This part closes the rod end of a 10 bar air cylinder, guides and seals its 6.35 mm rod, and fixes the cylinder to a block. From the inner face, which the piston approaches to 1 mm: a 19.05 mm tube ends at 8 mm and is to be rolled into the part; the block's face is at 27 mm, with a 15.9 mm hole through to 40 mm, where a 9.5 mm high 5/8-18 nut pulls; a set screw on the port side at 36 mm stops rotation; and a locknut on the rod comes to 51 mm. It needs a 1/8 NPTF side port between tube and block, and must catch an 8 mm sleeve on the rod in a lip seal (8 x 11 x 2.3 mm) and meter the trapped air past an M3 x 0.35 needle with a 3.5 mm head and a 2 x 1 mm O-ring, which is set from the port side and cannot blow out; 1,000 a year.

Nearly every surface is round about the rod, so the head is turned from 6061-T6 bar, then ported and anodised. An 18.9 mm spigot carries the O-ring and a neck for the tube's rolled end.

The nose stops at 50 mm, 1 mm short of the locknut. A sintered bush sits in an 11.11 mm bore, 18 mm deep from the tip, with a U-cup behind it. At the thread relief the wall is 1.4 mm, or 55 mm², so 285 N gives 5 MPa before nut preload. A flat 7.2 mm from the axis takes the set screw.

The port thread ends 0.9 mm short of the rod. The needle lies at 11 mm, turned 55° from the port to clear it and still face a screwdriver. A 1.4 mm bypass feeds it, tilted 12° to pass between the O-ring and cushion-seal grooves with about 0.6 mm of metal on each side. Once the needle is in, the mouth of its hole is staked to 2.8 mm, which traps the 3.5 mm head.

The model, in FreeCAD:

```python
"""Front head."""

import math
import FreeCAD as App
import Part
from FreeCAD import Vector


class Tapped:
    """A tapped hole: thread, tap drill, and the depth of each at full diameter."""

    def __init__(self, d, pitch, drill, depth, drilled):
        self.d = d
        self.pitch = pitch
        self.drill = drill
        self.depth = depth
        self.drilled = drilled


LEAD_IN = 0.5
EDGE_BREAK = 0.3
MOUTH = 0.2  # countersink of tapped and reamed holes
MOUNT_Z = 16
NOTCH_Z = 25
ROLL_D, ROLL_FLAT, ROLL_SLOPE = 17.4, 1.5, 1.5  # the neck that the tube's end is rolled into
CAP_D = 22
SPIGOT_D, SPIGOT_L, SPIGOT_LEAD = 18.9, 8, 1
RING_ROOT_D, RING_Z, RING_W = 17.2, 1.8, 1.6
CHAMBER_D, CHAMBER_L, PASSAGE_D = 8.6, 8, 7.5
CUSHION_GROOVE_D, CUSHION_GROOVE_Z, CUSHION_GROOVE_W = 11, 1, 2.5
PORT, PORT_TAPER = Tapped(10.09, 0.941, 8.75, 6.9, 8.4), 1 / 16  # at the gauge plane, to the truncated Dryseal root
PORT_FACE_D, PORT_FACE_DEPTH = 12, 0.9  # spot face one turn deep, as PTF-SAE SHORT, so that the first thread is whole
NEEDLE_TURN = 55  # from the port, so that a screwdriver reaches it with the block bolted down
NEEDLE_WAY = App.Rotation(Vector(0, 0, 1), -NEEDLE_TURN).multVec(Vector(0, -1, 0))
NEEDLE_Z, NEEDLE_GLAND_D, NEEDLE_GLAND_L, ORIFICE_D = 11, 3.6, 3.5, 1
NEEDLE_HOLE = Tapped(3, 0.35, 2.65, 2.45, 3)  # under the gland
LIP_BORE, LIP_DEPTH = 2.8, 0.75  # the gland's mouth is staked over the needle, and stops it 2.5 turns from shut
STAKE_D, STAKE_DEPTH = 5.2, 0.3  # the staking punch's imprint
BYPASS_D, BYPASS_R, BYPASS_TILT, BYPASS_L = 1.4, 7.6, 12, 10.8
BYPASS_WAY = Vector(0, 0, math.cos(math.radians(BYPASS_TILT))) - NEEDLE_WAY * math.sin(math.radians(BYPASS_TILT))
HEAD_L = SPIGOT_L + 19
HEAD_PORT_Z = SPIGOT_L + 8.5
NOSE_D = 15.85
NOSE_L = 23
NOSE_THREAD_L, RELIEF_D, RELIEF_W = 10.5, 13.9, 2.2
NOSE_END = HEAD_L + NOSE_L
NOSE_FLAT_R, NOSE_FLAT_W = 7.2, 5  # for the set screw
NOSE_FLAT_Z = HEAD_L + NOTCH_Z - MOUNT_Z
BUSH_SEAT_D, BUSH_SEAT_L = 11.11, 18  # H7; the bush is sunk clear of the rod's thread
GLAND_D, GLAND_L = 9.53, 3.6  # for a 1/4 x 3/8 inch U-cup


def turned(points):
    """A closed outline of (radius, z), revolved about Z."""
    outline = [Vector(x, 0, z) for x, z in points]
    face = Part.Face(Part.makePolygon(outline + outline[:1]))
    return face.revolve(Vector(0, 0, 0), Vector(0, 0, 1), 360)


def ring(bore, d, z0, z1):
    return turned([(bore / 2, z0), (d / 2, z0), (d / 2, z1), (bore / 2, z1)])


def stepped_hole(d, depth, drill, drilled, point=0, mouth=MOUTH):
    """The room of a hole that goes down from z = 0: countersink, finished size, drilled size, point."""
    points = [(0, 0), (d / 2 + mouth, 0), (d / 2, -mouth), (d / 2, -depth), (drill / 2, -depth), (drill / 2, -drilled), (0, -drilled - point)]
    return turned(list(dict.fromkeys(points)))


def facing(shape, way, point):
    """The shape, placed on a face whose outward direction is way."""
    place = App.Placement(point, App.Rotation(Vector(0, 0, 1), way))
    return shape.transformed(place.toMatrix())


def spigot_profile():
    """The outside of the head from its inner face to its body: lead-in, groove for the tube's end, shoulder."""
    r, root = SPIGOT_D / 2, ROLL_D / 2
    return [(r - LEAD_IN, 0), (r, SPIGOT_LEAD), (r, SPIGOT_L - ROLL_FLAT - ROLL_SLOPE), (root, SPIGOT_L - ROLL_FLAT), (root, SPIGOT_L), (CAP_D / 2 - EDGE_BREAK, SPIGOT_L), (CAP_D / 2, SPIGOT_L + EDGE_BREAK)]


def toward_needle(r, z):
    """A point of the head in the plane of its needle and bypass."""
    return NEEDLE_WAY * r + Vector(0, 0, z)


def port_d(depth):
    """The major diameter of a port's taper thread, at a depth under the crown."""
    return PORT.d - depth * PORT_TAPER


def port_hole():
    """The room of a port, down from the crown: spot face, countersink, taper thread, tap drill."""
    face, drill, start = PORT_FACE_D / 2, PORT.drill / 2, PORT_FACE_DEPTH + EDGE_BREAK
    points = [(0, 0), (face, 0), (face, -PORT_FACE_DEPTH), (port_d(start) / 2 + EDGE_BREAK, -PORT_FACE_DEPTH), (port_d(start) / 2, -start),
              (port_d(PORT.depth) / 2, -PORT.depth), (drill, -PORT.depth), (drill, -PORT.drilled), (0, -PORT.drilled)]
    return turned(points)


def needle_gland(staked):
    """The room of a needle's gland, down from the crown: open as drilled, or with its mouth staked to a lip."""
    if not staked:
        return stepped_hole(NEEDLE_GLAND_D, NEEDLE_GLAND_L, NEEDLE_GLAND_D, NEEDLE_GLAND_L, mouth=EDGE_BREAK)
    stake, lip, gland = STAKE_D / 2, LIP_BORE / 2, NEEDLE_GLAND_D / 2
    return turned([(0, 0), (stake, 0), (stake, -STAKE_DEPTH), (lip, -STAKE_DEPTH), (lip, -LIP_DEPTH),
                   (gland, -LIP_DEPTH), (gland, -NEEDLE_GLAND_L), (0, -NEEDLE_GLAND_L)])


def cap_passages(port_z, staked):
    """What is cut from the head: seal grooves, cushion chamber, port, needle valve and bypass."""
    chamber = stepped_hole(CHAMBER_D, CHAMBER_L, CHAMBER_D, CHAMBER_L, mouth=EDGE_BREAK)
    port, gland = port_hole(), needle_gland(staked)
    needle = stepped_hole(NEEDLE_HOLE.d, NEEDLE_HOLE.depth, NEEDLE_HOLE.drill, NEEDLE_HOLE.drilled, mouth=0)
    seal_groove = ring(RING_ROOT_D, CAP_D, RING_Z, RING_Z + RING_W)
    return seal_groove.multiFuse([
        ring(0, CUSHION_GROOVE_D, CUSHION_GROOVE_Z, CUSHION_GROOVE_Z + CUSHION_GROOVE_W),
        facing(chamber, Vector(0, 0, -1), Vector(0, 0, 0)),
        facing(port, Vector(0, -1, 0), Vector(0, -CAP_D / 2, port_z)),
        facing(gland, NEEDLE_WAY, toward_needle(CAP_D / 2, NEEDLE_Z)),
        facing(needle, NEEDLE_WAY, toward_needle(CAP_D / 2 - NEEDLE_GLAND_L, NEEDLE_Z)),
        Part.makeCylinder(ORIFICE_D / 2, CAP_D / 2, Vector(0, 0, NEEDLE_Z), NEEDLE_WAY),
        Part.makeCylinder(BYPASS_D / 2, 2 * BYPASS_L, toward_needle(BYPASS_R, 0) - BYPASS_WAY * BYPASS_L, BYPASS_WAY),
    ]).removeSplitter()


def nose_bore():
    """From the end of the nose inward: the bush's seat and the seal's gland, each with a lead-in."""
    bush, gland, bush_z = BUSH_SEAT_D / 2, GLAND_D / 2, NOSE_END - BUSH_SEAT_L
    return [(bush + EDGE_BREAK, NOSE_END), (bush, NOSE_END - LEAD_IN), (bush, bush_z), (gland + EDGE_BREAK, bush_z), (gland, bush_z - LEAD_IN), (gland, bush_z - GLAND_L)]


staked = True

r, nose, passages = CAP_D / 2, NOSE_D / 2, cap_passages(HEAD_PORT_Z, staked)
thread_z, start = NOSE_END - NOSE_THREAD_L, (NOSE_D - RELIEF_D) / 2
outside = [*spigot_profile(), (r, HEAD_L - LEAD_IN), (r - LEAD_IN, HEAD_L), (nose, HEAD_L), (nose, NOSE_END - start), (nose - start, NOSE_END)]
inside = [*nose_bore(), (PASSAGE_D / 2, NOSE_END - BUSH_SEAT_L - GLAND_L), (PASSAGE_D / 2, 0)]
head = turned(outside + inside)
head = head.cut(ring(RELIEF_D, CAP_D, thread_z - RELIEF_W, thread_z))
head = head.cut(passages)
nose_flat = Part.makeBox(CAP_D, CAP_D, NOSE_FLAT_W, Vector(-CAP_D / 2, -NOSE_FLAT_R - CAP_D, NOSE_FLAT_Z - NOSE_FLAT_W / 2))
head = head.cut(nose_flat)

result = head.removeSplitter()
Part.show(result)
```
